This part passes two thumb presses from a small drone's roof down to switches on its circuit board, and it supports a light pipe between them.

Heights are above the floor; x is across and y aft from the aircraft's centre. The switch buttons are 2.4 mm wide at x ±4.6, y 18.8, with tops at z 35.8 and 0.25 mm of travel. Above them the roof panel has 4.5 mm holes, where its outer surface is at z 44.1; a collar round each hole rises 0.45 mm above that. The keys should stand 0.7 mm proud of the surface, so 0.25 mm above the collars.

The panel carries the part on two posts at x ±3, y 6, which end at z 42.35 with 1.4 mm studs below. Once the part is on, the studs' ends are melted into 2.6 mm heads that clamp it to the posts. The light pipe comes down at x 0, y 19.8. Its shank is 1.5 x 1.05 mm, and its 3.9 mm wide shoulder needs a seat at z 42.35.

The part goes in through a roof window 14.8 mm wide, from y 2.5 to 21.7. The part should add less than 0.5 N to a press. Volume is 200,000 a year.

Two separate keys would need guides and could fall out during assembly, so I make both keys and the pipe's seat as one ABS moulding. A root bar sits on the two studs, and three tongues run aft from it.

Each key's tongue is 1.5 mm wide, 1.05 mm thick and 11 mm long from the root bar to the key's middle. Pressing the key 0.27 mm takes 3 x 2200 x 0.145 x 0.27 / 11³ = 0.2 N, and strains the plastic by only 0.35%. It takes the key's top 0.02 mm below its collar, and a thumb's soft tip follows that far.

Under each key a 1.8 mm stem reaches down to 0.02 mm above the switch button. A switch that stands slightly high just lifts its key. The keys are 4.2 mm across, with a 2.3 mm hollow from the top that keeps them from being thick lumps that sink.

The middle tongue ends in an eye with 0.1 mm of play round the light pipe, and the pipe's shoulder rests on its top face. Everything pulls straight, parted under the tongues.

The part in build123d (millimetres):

```python
"""Key pad. Power key and light key, each on a flexing tongue. The middle tongue ends in an eye for the light pipe."""

import math
from functools import cache
from build123d import *

ABS_WALL = 1.05
DRAFT = 1
GAP = 0.2  # total play of the light pipe in its eye, half on each side
ROOF_APEX_Y, ROOF_APEX_Z, ROOF_R, CROWN_R = -79, 49, 1000, 72
STUD_HOLE_D = 1.6
KEY_X, KEY_Y, KEY_D, KEY_DISH_D, KEY_TOP_Z, KEY_PROUD = 4.6, 18.8, 4.2, 2.3, 44.8, 0.7
LIGHT_BAR_Y, LIGHT_BAR = 19.8, (3.1, 1.05)
PIPE_W = 1.5
PIPE_EYE = (3.7, 3.3)
KEY_PAD_Z, KEY_ROOT_Y, KEY_ARM_W, KEY_STEM_D = 41.3, 6, 1.5, 1.8
KEY_PLAY = 0.02
BOARD_T = 0.8
FLIGHT_Z = 28
SWITCH_H = 7
FLIGHT_TOP_Z = FLIGHT_Z + BOARD_T


def lean(height, angle=DRAFT):
    return height * math.tan(math.radians(angle))


def roof_z(x, y):
    return ROOF_APEX_Z - (y - ROOF_APEX_Y) ** 2 / (2 * ROOF_R) - x ** 2 / (2 * CROWN_R)


def turned(points, arc=360):
    """A polygon of (radius, z), turned about z."""
    with BuildPart() as ring:
        with BuildSketch(Plane.XZ):
            with BuildLine():
                Polyline(*points, close=True)
            make_face()
        revolve(axis=Axis.Z, revolution_arc=arc)
    return ring.part


def post(d, z_root, z_tip, draft=DRAFT):
    """A round boss, peg or cored hole that narrows from its root to its tip."""
    tip = d / 2 - lean(abs(z_tip - z_root), draft)
    return turned([(0, z_root), (d / 2, z_root), (tip, z_tip), (0, z_tip)])


@cache
def under_roof(drop):
    """All that lies under the crowned roof, lowered by drop."""
    half = 18
    top, edge = (roof_z(x, ROOF_APEX_Y) - drop for x in (0, half))
    with BuildPart() as roof:
        with BuildSketch(Plane.XZ.offset(-ROOF_APEX_Y)):
            with BuildLine():
                Bezier((-half, edge), (0, 2 * top - edge), (half, edge))
                Polyline((half, edge), (half, 20), (-half, 20), (-half, edge))
            make_face()
        revolve(axis=Axis((0, ROOF_APEX_Y, ROOF_APEX_Z - ROOF_R), (-1, 0, 0)), revolution_arc=8.5)
    return roof.part


KEYS = [(KEY_X, KEY_Y), (-KEY_X, KEY_Y)]
KEY_PEGS = [(3, KEY_ROOT_Y), (-3, KEY_ROOT_Y)]

top, stem_z = KEY_PAD_Z + ABS_WALL, FLIGHT_TOP_Z + SWITCH_H + KEY_PLAY
with BuildPart() as pad:
    with BuildSketch(Plane.XY.offset(KEY_PAD_Z)):
        with Locations((0, KEY_ROOT_Y)):
            RectangleRounded(2 * KEY_X + KEY_ARM_W + 1.4, 3.6, 0.6)
        with Locations(*[(x, KEY_ROOT_Y) for x in (-KEY_X, 0, KEY_X)]):
            Rectangle(KEY_ARM_W, KEY_Y - KEY_ROOT_Y + 0.6, align=(Align.CENTER, Align.MIN))
        with Locations((0, LIGHT_BAR_Y)):
            RectangleRounded(*PIPE_EYE, 0.8)
            Rectangle(PIPE_W + GAP, LIGHT_BAR[1] + GAP, mode=Mode.SUBTRACT)
        with Locations(*KEY_PEGS):
            Circle(STUD_HOLE_D / 2, mode=Mode.SUBTRACT)
    extrude(amount=ABS_WALL)
    with Locations(*KEYS):
        add(post(KEY_D + 0.07, KEY_PAD_Z, KEY_TOP_Z + 1, 0.6))
        add(post(KEY_DISH_D + 0.05, KEY_TOP_Z + 1, top, 0.6), mode=Mode.SUBTRACT)
        add(post(KEY_STEM_D, KEY_PAD_Z, stem_z))
    add(under_roof(-KEY_PROUD), mode=Mode.INTERSECT)

result = pad.part
```
